Turning a pressure knob clockwise must push this nut down its screw to compress a spring. The nut itself must not turn.

Datum is the underside of the screw's collar. The screw hangs from there with an M6 x 1 thread, left or right hand as you need; tell us which. A clip on it stops the nut's lower face 13 mm below the datum. At least 7 mm of travel is wanted. The nut slides in a hexagonal plastic socket, 16.7 mm across flats at its lower end and 16.4 mm near the collar.

The spring presses up on the nut's lower face with up to 224 N. It is 15 mm outside and 10.6 mm inside. Turning takes up to about 0.3 N·m. It is dry indoors. Quantity 50,000 a year.

Clockwise must drive the nut away from the knob, so the thread is left-hand. A right-hand one would pull it up.

The nut is 5 mm thick. That leaves 13 - 5 = 8 mm of travel and gives five turns of thread, plenty for 224 N. At 16 mm across flats it slides with 0.4 mm to spare at the tight end of the socket, and it covers the whole 15 mm spring.

It is steel, DC01, because the spring's end bears on it and the thread is turned under load. A hexagon this plain can be blanked from 5 mm strip, then drilled and tapped. The corners have a 2 mm radius, so they do not dig into the plastic socket. Zinc plating prevents rust.

The model, in OpenSCAD:

```openscad
// Adjusting nut.
//
// z = 0 is the lower face, where the spring presses; z points up to the collar.
// The collar's underside, the datum, is at z = 5 with the nut fully up and at z = 13 with it on the clip.

$fn = 96;

M6 = [6, 1];
NUT_AF = 16;
NUT_T = 5;
CORNER_R = 2;
eps = 0.01;

module rounded_hex(af, r) {
    offset(r = r)
        offset(delta = -r)
            circle(d = af / cos(30), $fn = 6);
}

difference() {
    linear_extrude(height = NUT_T)
        rounded_hex(NUT_AF, CORNER_R);

    translate([0, 0, -eps])
        cylinder(d = M6[0], h = NUT_T + 2 * eps);
}
```
